We need a piece to close each open corner of a plate compactor's ground plate, between the side lip and the upturned end. It keeps soil out and ties the two together.

Both neighbours are 6 mm structural steel. Work in the upright plane that runs from the lip's end to the ramp, turned 15.2° inward. Measure u along it from the lip's end and z up from the plate's underside.
- Lip: its end edge is at u = 0 and its top at z = 34.
- Ramp, inner face: (7.7, 7.3) to (69.6, 41.8), then (73.4, 45.5), then steeper to its top edge at (85.8, 66.3).
- Notch: where the plate's two bends meet, its floor is open from u = 0 to about u = 12, and about 15 mm inward from this plane.

The plate shakes at 92 Hz in wet gravel. The machine may also come down on one corner with its whole weight, 820 N. There are four corners, two of each hand: 8,000 pieces a year.

The piece has to fill a corner and survive shaking, so I make it a flat plate of 6 mm S355, as thick as its neighbours. Equal thickness gives even fillet welds, and a flat piece needs only laser cutting. Having no bend, it can be turned over, so one part fits all four corners.

From about u = 12 the lower edge follows the ramp's inner face through its bend, which gives a continuous seam to weld. Before that it crosses the notch, which an upright plate can't close: alone, it would let soil in through a hole of about 12 x 15 mm. So I ask the ground plate's designer for a filler of 6 mm S355 in each corner, cut to the notch and welded in before this piece goes on. It measures about 12 x 18 mm, so that it reaches under the gusset's foot, which stands on its top at z = 7.3. It is welded all round from below, so that no bead lifts the foot. From u = 7.7 the gusset's lower edge already rises with the ramp, and at u = 12 it is 2.4 mm above the filler; the gusset's own weld fills that wedge. The upper edge is one straight line from the lip's top at z = 34 to (82.7, 61.1). That point is three quarters of the way up the steep part, so the weld ends short of the ramp's top edge.

The 820 N acts mostly in the plane of the plate, where it is stiffest. Powder coat goes on after welding.

CAD program (OpenSCAD, mm):

```openscad
// Gusset, drawn lying flat: x is u, y is the height above the ground plate's underside, and z is the thickness.

$fn = 96;

PLATE_T = 6;
PLATE_R = 10;
// each end turns up twice by RAMP_ANGLE
FLOOR_Y = 205;
RAMP_ANGLE = 30;
RAMP_L = 69;
NOSE_L = 24;
LIP_H = 34;
GUSSET_FROM = [251, 201.8];
GUSSET_TO = [229, 283];

// The start [y, z] of the rear end's underside after one or two bends and a run up the ramp.
function ramp_start(bends, run) =
    let (out = PLATE_R + PLATE_T, angle = bends * RAMP_ANGLE)
    [FLOOR_Y + out * sin(angle), out * (1 - cos(angle))]
        + run * [cos(RAMP_ANGLE), sin(RAMP_ANGLE)];

// The point [y, z] on the plate's inside, at a distance up the slope from that start.
function ramp_inside(bends, run, distance) =
    let (angle = bends * RAMP_ANGLE)
    ramp_start(bends, run)
        + distance * [cos(angle), sin(angle)]
        + PLATE_T * [-sin(angle), cos(angle)];

RAMP_INSIDE = [
    ramp_inside(1, 0, 0),
    ramp_inside(1, 0, RAMP_L),
    ramp_inside(2, RAMP_L, 0),
    ramp_inside(2, RAMP_L, NOSE_L),
];
GUSSET_SLANT = atan2(GUSSET_FROM[0] - GUSSET_TO[0], GUSSET_TO[1] - GUSSET_FROM[1]);

module gusset_outline() {
    seat = [
        for (p = RAMP_INSIDE)
            [(p[0] - GUSSET_FROM[1] - PLATE_T / 2 * sin(GUSSET_SLANT)) / cos(GUSSET_SLANT), p[1]]
    ];
    polygon([
        [0, seat[0][1]],  // the foot stands on the filler in the ground plate's notch
        seat[0],
        seat[1],
        seat[2],
        (seat[2] + 3 * seat[3]) / 4,
        [0, LIP_H],
    ]);
}

thickness = PLATE_T;

linear_extrude(height = thickness)
    gusset_outline();
```
